- Sits on a 12 mm shaft at each side of a preloaded pair of angular contact bearings, and passes the clamping force to their inner rings.
- Neighbours: the inner ring, about 18.4 mm across its face; on the far side either the shaft's 16 mm shoulder, chamfered 0.3 mm, or a 21 mm lock nut.
- Must turn freely inside a 26 mm hole.
- Force: 3.3 kN from the lock nut plus up to 4 kN of thrust.
- At most 5 mm long.
- Turns at 3,000 rpm in a closed, greased space.
- 2,400 a year.

If the two faces are not parallel, tightening the nut bends the shaft and loads the bearings unevenly. The ring is turned from C45 bar and both faces are then ground parallel.

An outside of 18 mm covers the inner ring's face without reaching past it, and leaves 4 mm all round in the 26 mm hole. The bore is 12.05 mm, a close running fit on the shaft. A length of 4 mm keeps the wide lock nut off the bearing.

The smallest contact is at the shaft's shoulder, between 12.65 and 15.4 mm after the chamfers: 61 mm². With 7.3 kN that is 120 MPa, which C45 takes without hardening. All edges have 0.3 mm chamfers so that no burr sits under a face.

The model, in FreeCAD:

```python
"""Spacer."""

import FreeCAD as App
import Part
from FreeCAD import Vector

FIT = 0.05  # play on the shaft, added to the bore
BEARING = (12, 32, 10)  # 7201
SPACER_D, SPACER_L, SPACER_EDGE = 18, 4, 0.3


def barrel(d, z0, z1):
    """A round step between two heights."""
    return Part.makeCylinder(d / 2, abs(z1 - z0), Vector(0, 0, min(z0, z1)))


def bore(shape, d, z0, z1):
    return shape.cut(barrel(d, z0, z1))


spacer = barrel(SPACER_D, 0, SPACER_L)
spacer = bore(spacer, BEARING[0] + FIT, 0, SPACER_L)
spacer = spacer.makeChamfer(SPACER_EDGE, [e for e in spacer.Edges if isinstance(e.Curve, Part.Circle)])

result = spacer
Part.show(result)
```
